Where the drone's lift-off top cover meets the wing, a 0.8 mm gap stays open under the cover's edge. At 31 m/s rain is driven straight at it. I want something on the left wing's upper surface that shields this gap and never has to come off.

Datum: the wing's leading edge on the centre line, y aft. The wing section is NACA four-digit, chord 330 mm, 50 mm thick, 2% camber at 40%, set at 4 degrees. It is thickened evenly from nothing at the nose to a trailing edge 2.2 mm thick. The cover's outer face stands about 229 mm from the centre line at y = 10, 185 mm at y = 160 and 106 mm at y = 320, in a smooth curve. The cover lifts straight up and must not rub.

There is no load but the airflow. 30 a year for this side.

Water has to be turned away before it reaches the gap, so I lay a low strip on the wing just outside the cover. It curves two ways at once, along the cover's outline and over the wing section. Printing it in nylon powder gives that shape without a tool, which is right for 30 a year.

The strip is 2 mm thick on a 0.1 mm bond line. Its top is thus 2.1 mm above the wing and hides the 0.8 mm gap from the side. It keeps 1.5 mm away from the cover's face, so the cover lifts out freely.

A width of 14 mm gives the adhesive a broad seat all along, and no screws pierce the wing. It runs from 14 to 318 mm behind the leading edge, and stops short of the thin trailing edge.

The strip alone doesn't shield the front of the gap: the first 14 mm, round the wing's nose, would lie bare, and the 1.5 mm slot beside the cover is open to the oncoming rain. So I stick a soft closed-cell foam tape, 5 mm wide and 1.5 mm thick, on the wing under the cover's edge, from the leading edge to the trailing edge, 330 mm behind it. The tape butts against the strip, and the cover squeezes it to 0.8 mm, which shuts the gap itself. A short piece at the front wouldn't do: its top lies 0.6 mm below the strip's, so water would run over it and along the slot to the open gap behind. Nor can the tape end with the strip, as the slot would then lead water to the last 12 mm of the gap.

The cover comes down on the tape from above. Only at the very nose, where the wing's surface stands upright, does its edge brush the soft foam, over the last 3 mm or so of its way; nothing hard touches it.

The part in CadQuery (millimetres):

```python
"""Left root fairing. x points left and y aft from the leading edge on the centre line, but z = 0 lies 456 mm below it."""

import math
import cadquery as cq

GLUE = 0.1
NOSE_Y = -560
NOSE_Z = 357
COVER_SLOPE = 4
SEAM_GAP = 0.8
COVER_ROWS = [(0, 14, 6, 2.3), (4, 38, 14, 2.3), (14, 67, 26, 2.3), (35, 99, 43, 2.3), (70, 128, 64, 2.4), (125, 157, 95, 2.5),
              (250, 199, 148, 2.8), (370, 224, 175, 3), (480, 235, 192, 3.1), (570, 235, 200, 3.15), (660, 219, 193, 3.2),
              (750, 181, 160, 2.9), (830, 137, 116, 2.7), (892, 104, 74, 2.4), (915, 92, 58, 2.3)]
DRAFT = 2
SEAM_X = 575
WING_Z = 456
INCIDENCE = 4
CHORD, ROOT_THICK = 330, 50
CAMBER, CAMBER_AT, EDGE = 0.02, 0.4, 1.1  # the section, and half the trailing edge
FAIRING_W, FAIRING_T, FAIRING_GAP, FAIRING_Y = 14, 2, 1.5, (14, 318)


def even(rows, count):
    """Rows at even steps, on curves that pass through the given ones and never overshoot them."""
    steps = [math.hypot(b[0] - a[0], max(abs(v - u) for u, v in zip(a[1:3], b[1:3]))) for a, b in zip(rows, rows[1:])]
    rates = [[(v - u) / h for u, v in zip(a, b)] for a, b, h in zip(rows, rows[1:], steps)]
    slopes = [rates[0], *([2 * p * q / (p + q) if p * q > 0 else 0 for p, q in zip(a, b)] for a, b in zip(rates, rates[1:])), rates[-1]]
    out = []
    for i in range(count):
        s, k = i * sum(steps) / (count - 1), 0
        while k < len(steps) - 1 and s > steps[k]:
            s, k = s - steps[k], k + 1
        t, h = s / steps[k], steps[k]
        out.append([(1 + 2 * t) * (1 - t) ** 2 * a + t * (1 - t) ** 2 * h * p + t * t * (3 - 2 * t) * b + t * t * (t - 1) * h * q
                    for a, b, p, q in zip(rows[k], rows[k + 1], slopes[k], slopes[k + 1])])
    return out


def arch(y, half, high, power, lean):
    """A half section across y that stands on z = 0 and leans in by the slope lean."""
    turns = [k * math.pi / 400 for k in range(401)]
    rise = [math.sin(t) ** (2 / power) if 0 < k < 400 else 0 for k, t in enumerate(turns)]
    lean = min(lean * high, 0.6 * half)
    fine = [cq.Vector((half - lean * r) * math.copysign(abs(math.cos(t)) ** (2 / power), math.cos(t)), y, high * r)
            for t, r in zip(turns, rise)]
    run = [0]
    for a, b in zip(fine, fine[1:]):
        run.append(run[-1] + (b - a).Length)
    points = [fine[0]]
    for k in range(1, 12):
        s = run[-1] * k / 12
        i = max(j for j, length in enumerate(run) if length <= s)
        points.append(fine[i] + (fine[i + 1] - fine[i]) * ((s - run[i]) / (run[i + 1] - run[i])))
    points.append(fine[-1])
    ends = [cq.Vector(-lean, 0, sign * high).normalized() * (run[-1] / 12) for sign in (1, -1)]
    return cq.Wire.assembleEdges([
        cq.Edge.makeSpline(points, tangents=ends, parameters=list(range(13)), scale=False),
        cq.Edge.makeLine(fine[-1], fine[0]),
    ])


def half_body(rows):
    """A smooth half body along y over z = 0."""
    rows, sections = even(rows, 30), []
    for k, (y, half, high, power) in enumerate(rows):
        run, spread = (v - u for u, v in zip(rows[max(k - 1, 0)][:2], rows[min(k + 1, len(rows) - 1)][:2]))
        flare = math.hypot(run, spread)
        sections.append(arch(y, half, high, power, math.tan(math.radians(DRAFT)) * min(flare / run, 4)))
    return cq.Solid.makeLoft(sections)


def wing_foil(side, inset=0.0):
    """Points (y, z) along the upper (side 1) or lower (-1) face of the centre wing, inset from its outside."""
    def point(u):
        bow = (2 * CAMBER_AT * u - u * u) / CAMBER_AT ** 2 if u < CAMBER_AT else (1 - u) * (1 + u - 2 * CAMBER_AT) / (1 - CAMBER_AT) ** 2
        half = 5 * (0.2969 * math.sqrt(u) - 0.126 * u - 0.3516 * u ** 2 + 0.2843 * u ** 3 - 0.1036 * u ** 4)  # NACA four-digit section
        return cq.Vector(u * CHORD, CAMBER * CHORD * bow + side * (ROOT_THICK * half + EDGE * u))

    points = [(inset, 0)]
    for k in range(1, 16):
        u = 1 - math.cos(k * math.pi / 32)
        along = (point(u + 1e-5) - point(u - 1e-5)).normalized()
        points.append((point(u).x + side * inset * along.y, point(u).y - side * inset * along.x))
    return [*points, (CHORD, side * (EDGE - inset))]


def centre_wing(inset):
    """The centre wing from the centre line to the seam, level and with its leading edge at the origin."""
    upper, lower = wing_foil(1, inset), wing_foil(-1, inset)[::-1]
    steps = list(range(len(upper)))
    return (
        cq.Workplane("YZ")
        .spline(upper, parameters=steps)
        .lineTo(*lower[0])
        .spline(lower[1:], parameters=steps, includeCurrent=True)
        .close()
        .extrude(SEAM_X)
    )


WING = cq.Location((0, 0, WING_Z), (1, 0, 0), -INCIDENCE)
COVER = cq.Location((0, NOSE_Y, NOSE_Z), (1, 0, 0), COVER_SLOPE)

cover_body = half_body(COVER_ROWS).moved(COVER)


def on_cover(y, z):
    """The point in plan where a level line across the aircraft meets the cover's left side."""
    line = cq.Edge.makeLine(cq.Vector(SEAM_X, y, z), cq.Vector(0, y, z))
    return cq.Vector(max(v.X for v in line.intersect(cover_body).Vertices()), y)


# The rim of the cover where it follows the wing
rim_line = [(WING * cq.Location((0, y, z))).toTuple()[0][1:] for y, z in wing_foil(1, -SEAM_GAP)]
rim = [on_cover(y, z) for y, z in rim_line[1:]]
outward = [cq.Vector(0, 0, 1).cross((ahead - aft).normalized()) for ahead, aft in zip([rim[0], *rim], [*rim[1:], rim[-1]])]
# The foam tape under the cover's edge butts against the inner side
inner, outer = ([(point + out * offset).toTuple()[:2] for point, out in zip(rim, outward)]
                for offset in (FAIRING_GAP, FAIRING_GAP + FAIRING_W))

plan = (
    cq.Workplane("XY")
    .spline(inner)
    .lineTo(*outer[-1])
    .spline(outer[-2::-1], includeCurrent=True)
    .close()
    .extrude(2 * WING_Z)
)
upper_side = (
    cq.Workplane("XY")
    .box(SEAM_X, FAIRING_Y[1] - FAIRING_Y[0], ROOT_THICK, centered=False)
    .translate((0, FAIRING_Y[0], 0))
)

strip = (
    centre_wing(-GLUE - FAIRING_T)
    .cut(centre_wing(-GLUE))
    .intersect(upper_side)
    .rotate((0, 0, 0), (1, 0, 0), -INCIDENCE)
    .translate((0, 0, WING_Z))
    .intersect(plan)
)

result = strip
```
